We need a removable cover for the service opening under a robot's pedestal; it also carries the power board, so that board and cover come out together. All positions are from the opening's centre, in mm.

The opening is 104 x 54 in a 3 mm steel plate, whose underside is 5 above the table. M3 threads in that plate sit at 116 x 44 centres. The board is 70 x 44, with holes at 61 x 35 centres, and stands on M3 clinch standoffs that need 4.2 mm holes. A 3.5 mm harness runs along y at x = -43, and a pull on it must not reach its plug. We stock 2.5 mm cable ties.

Rubber feet, 20 across, stand at (±45.5, 46), and bolt heads reach to y = -41. The board and plugs weigh little. Make 1,000 a year.

The cover has only 5 mm to the table, so it is a flat sheet: 2 mm S235 steel, laser cut and zinc plated. With button heads 1.65 mm high, 1.35 mm stays free underneath.

At 128 x 68 mm it overlaps the opening by 12 mm at the ends and 7 mm along the sides. It also stays between the feet and the bolt heads. The corners have a 6 mm radius. Four 3.6 mm holes take the M3 screws.

The board's four standoffs are clinched into 4.2 mm holes, reamed because the clinch needs a true size. They leave no screw heads underneath. Two slots of 3 x 5 mm stand either side of the harness, with 3.5 mm between them, so the tie pulls it straight down onto the sheet. They lie 3.25 mm outside the board's edge.

The part in build123d (millimetres):

```python
"""Hatch. Carries the power board, and opens the way to its fuse, the switch, the jack and the harness."""

from build123d import *

POWER_HOLES = (61, 35)
HATCH = (128, 68)
HATCH_T = 2
HATCH_SCREWS = (116, 44)
HATCH_TIE_X = -43
HARNESS_D = 3.5
TIE_SLOT = (3, 5)
CLEAR = {2.2: 2.6, 2.9: 3.6, 3: 3.6, 4: 4.8, 5: 5.8, 6: 7}  # ISO 273, coarse
STANDOFF_D = {3: 4.2, 4: 7.1}


def grid(size, y=0):
    return [(i * size[0] / 2, y + j * size[1] / 2) for i in (1, -1) for j in (1, -1)]


def tie_slots():
    """A cable tie passes through both, round the harness."""
    with BuildSketch() as slots:
        with GridLocations(HARNESS_D + TIE_SLOT[0], 0, 2, 1):
            RectangleRounded(*TIE_SLOT, 0.6)
    return slots.sketch


with BuildPart() as hatch:
    with BuildSketch():
        RectangleRounded(*HATCH, 6)
        for d, spots in ((CLEAR[3], grid(HATCH_SCREWS)), (STANDOFF_D[3], grid(POWER_HOLES))):
            with Locations(spots):
                Circle(d / 2, mode=Mode.SUBTRACT)
        with Locations((HATCH_TIE_X, 0)):
            add(tie_slots(), mode=Mode.SUBTRACT)
    extrude(amount=HATCH_T)

result = hatch.part
```
